- Part of a robot arm's link: joins a joint housing to an electronics box and encloses the joint's motor.
- Distances run from the box's shoulder. The housing's collar, 50 mm across, stands at 151.
- Box spigot: 45.26 mm, 20 long, with four M4 threads at 8, at 45° and every 90° on.
- Housing spigot: 45.96 mm, 18 long. M4 threads at 138 and 146, each row at 45°, 90°, 135°, 225°, 270° and 315°.
- Behind the housing's spigot a motor plate, 45.5 mm across, reaches to 129. The motor is 32 mm across and lies 6 mm off the tube's axis.
- The housing must come off for motor repairs; the box stays on.
- Bending up to 170 N m. Outdoors, and nothing may snag.
- 80 a year.

The motor's far side lies 16 + 6 = 22 mm from the tube's axis. A 45 mm bore clears it by 0.5, and a 50 mm outside runs flush with the collar.

Each end is bored for its spigot. The box end is 45.3 for 20.5 mm, a thin glue gap for a joint that is bonded and then screwed. The housing end is 46 for 23 mm, deep enough for the motor plate as well, and is held by screws alone so that it opens again.

The wall there is 2 mm. Across a row of six 4.5 mm holes the section modulus falls to about 2,650 mm³, so 170 N m gives 64 MPa, well inside what 6061-T6 bears.

At the box end the wall is 2.35 mm. A countersunk M4 head is 2.48 high, so its neck reaches 0.13 past the wall. The mouths of the box's four threads must therefore be countersunk to 4.5 mm before assembly, or the heads can catch there before they clamp the tube. The tube is turned and bored from stock, then drilled on an indexer.

CAD program (CadQuery, mm):

```python
"""Motor tube."""

import cadquery as cq

LINKS = [(434, 50, 217), (355, 140, 108), (355, 230, 138)]  # length along the tube, heading from +y toward +z, place of the box
TUBE_D, SPIGOT_D, TUBE_SCREW_ANGLES, HOUSING_SCREW_ANGLES = 50, 46, (45, 135, 225, 315), (45, 90, 135, 225, 270, 315)
TUBE_BORE = 45
TUBE_SEAT = 45.3
TUBE_SCREW = 8
BOX_SPIGOT = 20
COLLAR_Z = 35
BOX_L = 62
CLEAR = {2: 2.4, 2.5: 2.9, 3: 3.4, 4: 4.5, 5: 5.5, 6: 6.6, 8: 9}


def countersunk(m, depth):
    """Cutter for a countersunk screw in the side of the tube, at +x."""
    head, r = 1.12 * m, CLEAR[m] / 2
    return (
        cq.Workplane("XZ", origin=(TUBE_D / 2, 0, TUBE_SCREW))
        .polyline([(0.5, 0), (0.5, head), (0, head), (r - head, r), (-depth, r), (-depth, 0)])
        .close()
        .revolve(360, (0, 0), (1, 0))
    )


MOTOR_TUBE_L = LINKS[0][2] - BOX_L / 2 - COLLAR_Z
length = MOTOR_TUBE_L
spigot = BOX_SPIGOT
seat = 23
lead = 0.4

# half section, with a lead-in on every free edge
tube = (
    cq.Workplane("XZ")
    .polyline([
        (TUBE_D / 2, 0),
        (TUBE_D / 2, length),
        (SPIGOT_D / 2, length),
        (SPIGOT_D / 2, length - seat),
        (TUBE_BORE / 2, length - seat),
        (TUBE_BORE / 2, spigot + 0.5),
        (TUBE_SEAT / 2, spigot + 0.5),
        (TUBE_SEAT / 2, 0),
    ])
    .close()
    .revolve(360, (0, 0), (0, 1))
    .faces("<Z or >Z")
    .edges()
    .chamfer(lead)
)

screw = countersunk(4, 4)
for angle in TUBE_SCREW_ANGLES:
    tube = tube.cut(screw.rotate((0, 0, 0), (0, 0, 1), angle))

housing_screws = (
    cq.Workplane("YZ", origin=(TUBE_D / 2, 0, 0))
    .pushPoints([(0, length - 13), (0, length - 5)])
    .circle(CLEAR[4] / 2)
    .extrude(-4)
)
for angle in HOUSING_SCREW_ANGLES:
    tube = tube.cut(housing_screws.rotate((0, 0, 0), (0, 0, 1), angle))

result = tube
```
